- Leads heat from a small motor into the housing wall; one on each of two opposite sides
- Distances from the motor's axis: seat at 13.8, wall at 15.5
- Seat: a flat 25 wide and 19 long between the motor's rounded corners, with a ledge 0.2 high at the trailing end
- The motor, with its pads on, is pushed lengthwise into the housing past a 0.5 mm chamfer
- Heat: 10 W in all, half through each side, without a break
- Wanted: 10 K at most between motor and wall
- Wall distance varies by a tenth or so
- 2,000 a year

Across a 1.7 mm air gap, 5 W would meet some 160 K/W, so the gap has to be filled. A metal shim would need an exact fit on both sides. Filled silicone gives way and takes up the variation.

The pad is 2 mm thick and gets squeezed by 0.3 mm, or 15%. That keeps it in contact over the whole face, yet the 0.5 mm chamfer can still lead it in. It measures 22 x 18.5 mm, most of the flat, and its trailing edge rests against the ledge. The ledge catches only a tenth of the pad's thickness, and bare silicone would drag on the wall and roll up over it. So the pad is self-adhesive on the motor's side, and a slip film of 0.012 mm polyester covers the side that slides along the wall.

With a compound of about 3 W/m K, 1.7 mm over 407 mm² makes 1.4 K/W. The film, at 0.15 W/m K, adds 0.2 K/W; together that is 1.6 K/W, or 8 K at 5 W. The pad is cut from sheet, film included, on a steel-rule die, with 1 mm corners.

The model, in CadQuery:

```python
"""Motor pad, unsqueezed and without its slip film.

The origin is the middle of the side on the motor's seat; x runs across the flat, y along the motor's axis, z toward the wall.
"""

import cadquery as cq

MOTOR_PAD = (22, 18.5, 2)
HEAT_PAD_R = 1

size = MOTOR_PAD

pad = (
    cq.Workplane("XY")
    .box(size[0], size[1], size[2], centered=(True, True, False))
    .edges("|Z")
    .fillet(HEAT_PAD_R)
)

result = pad
```
